Under the nose of a toy quadcopter hangs a camera that the user tilts by hand from level to straight down. Design the piece that carries it. Ground is z = 0, −y is forward.

The nose grille lies on top, at z 40. Through both, two 1.4 mm screws come up at (±7, −44) and two 1.6 mm dowels come down at (±7, −41.2). The body's wall stands behind, at y −38.2.

The tilt axis runs across at y −46.5, z 23. The camera housing is 19.8 mm wide and 14.6 high; its face is 9.5 mm ahead of the axis. Its pivot pins are 4 mm thick. Knob shoulders stand at x ±12.03, each with an O-ring of 1 mm cord that needs about 20% squeeze. Stop the camera at level. The ribbon leaves upward and back. Keep within x ±18 and behind y −60. 300,000 a year.

The camera needs two pivots, steady friction and a stop, all hung from one flat seat. I make a shallow ABS hood, 1.05 mm thick, with two ears reaching down.

The ears start at x 9.95, just clear of the housing, and are 1.3 mm thick. That leaves 12.03 − 11.25 = 0.78 mm for the O-ring, a squeeze of 22%. The pin holes are 4.2 mm. They lie across the mould's opening direction, so each needs a small pin slide; nothing else does.

A knob pushed sideways would bend a plain ear, so a 1.25 mm gusset ties each one to the hood's side. Two ribs come down from the ceiling to z 30.1 and meet the top of the level camera close behind its face, where the lever is longest.

The back is open and the ceiling has a window, which saves plastic and leaves the ribbon free.

The model, in CadQuery:

```python
"""Camera mount."""

import math
import cadquery as cq

WALL = 1.0
SMALL_WALL = 1.05
STOUT_WALL = 1.25
DRAFT, RIB_DRAFT = 1.0, 0.6
SIDES = (1, -1)
SCREW_HOLE = 1.6
DOWEL_HOLE = 1.7
FRONT_WALL_Y = -38.2
NOSE_SCREW = (7, -44)
NOSE_DOWEL = (7, -41.2)
GRILLE_Z = 40
MOUNT_PLAN, MOUNT_Z, MOUNT_TAPER = [(11, -56), (15.9, -52.5), (15.9, FRONT_WALL_Y - 0.2)], 32.4, 6
CAMERA_Y = -46.5
CAMERA_Z = 23
CAMERA_SIZE = (19.8, 14.6, 3)
CAMERA_FACE = 9.5
CAMERA_RIM = -3.5
EAR_X = 9.95
EAR = 1.3
EAR_R = 4.7
KNOB_NECK = 5.8
KNOB_END = 16.2
KNOB_PIN = 4
NOSE_WINDOW = (4.5, -52.8, -41)


def lean(height, angle=DRAFT):
    return height * math.tan(math.radians(angle))


def mirrored(half):
    return [*half, *((-x, y) for x, y in reversed(half))]


def rib(x0, x1, y0, y1, root, tip, angle=RIB_DRAFT):
    """A drafted rib, or the pocket of one, sized at its tip."""
    height = abs(tip - root)
    spread = 2 * lean(height, angle)
    plane = cq.Plane(
        origin=((x0 + x1) / 2, (y0 + y1) / 2, root),
        xDir=(1, 0, 0),
        normal=(0, 0, math.copysign(1, tip - root)),
    )
    return (
        cq.Workplane(plane)
        .rect(abs(x1 - x0) + spread, abs(y1 - y0) + spread)
        .extrude(height, taper=angle)
    )


def nose_holes():
    """For the screws and dowels that hold grille and mount, and the window between them."""
    half, front, rear = NOSE_WINDOW
    level = cq.Workplane("XY", origin=(0, 0, GRILLE_Z - SMALL_WALL))
    holes = (
        level.center(0, (front + rear) / 2)
        .rect(2 * half, rear - front)
        .extrude(SMALL_WALL)
        .edges("|Z")
        .fillet(1)
    )
    for (x, y), d in ((NOSE_SCREW, SCREW_HOLE), (NOSE_DOWEL, DOWEL_HOLE)):
        pins = (
            cq.Workplane("XY", origin=(0, 0, GRILLE_Z - SMALL_WALL))
            .pushPoints([(s * x, y) for s in SIDES])
            .circle(d / 2)
            .extrude(SMALL_WALL)
        )
        holes = holes.union(pins)
    return holes


def mount_body(inset=0.0):
    plan = cq.Workplane("XY", origin=(0, 0, MOUNT_Z)).polyline(mirrored(MOUNT_PLAN)).close()
    if inset:
        plan = plan.offset2D(-inset * 1.01, "intersection")
    return plan.extrude(GRILLE_Z - inset - MOUNT_Z, taper=MOUNT_TAPER)


def mount_back():
    return rib(-MOUNT_PLAN[-1][0] + 2, MOUNT_PLAN[-1][0] - 2, FRONT_WALL_Y - 3, FRONT_WALL_Y + 1, MOUNT_Z - 1, GRILLE_Z - SMALL_WALL)


ceiling, stop_z = GRILLE_Z - SMALL_WALL, CAMERA_Z + CAMERA_SIZE[1] / 2 - lean(CAMERA_FACE - 2 - CAMERA_RIM)
mount = mount_body().cut(mount_body(SMALL_WALL)).cut(mount_back())

for s in SIDES:
    heel, toe = MOUNT_PLAN[-1][0] - WALL, CAMERA_Z + KNOB_NECK / 2 + 0.5  # the ear's gusset
    profile = [(EAR_X + 0.5, ceiling), (heel - 0.3, ceiling), (heel + 0.4, MOUNT_Z), (EAR_X + EAR - 0.1, toe), (EAR_X + 0.5, toe)]
    gusset = (
        cq.Workplane("XZ", origin=(0, CAMERA_Y, 0))
        .polyline([(s * x, z) for x, z in profile])
        .close()
        .extrude(2, both=True)
        .intersect(rib(-20, 20, CAMERA_Y - STOUT_WALL / 2, CAMERA_Y + STOUT_WALL / 2, ceiling, toe))
    )

    ear_end = cq.Workplane("YZ", origin=(s * EAR_X, CAMERA_Y, CAMERA_Z)).circle(EAR_R).extrude(s * EAR)
    pin_hole = cq.Workplane("YZ", origin=(0, CAMERA_Y, CAMERA_Z)).circle(KNOB_PIN / 2 + 0.1).extrude(s * KNOB_END)
    ear = (
        rib(s * EAR_X, s * (EAR_X + EAR), CAMERA_Y - EAR_R, CAMERA_Y + EAR_R, ceiling, CAMERA_Z)
        .union(ear_end)
        .cut(pin_hole)
    )

    # the level camera's stop
    stop = rib(s * 4.5, s * (4.5 + WALL), CAMERA_Y - CAMERA_FACE + 1.1, CAMERA_Y - CAMERA_FACE + 2.3, ceiling, stop_z)

    mount = mount.union(gusset).union(ear).union(stop)

result = mount.cut(nose_holes())
```
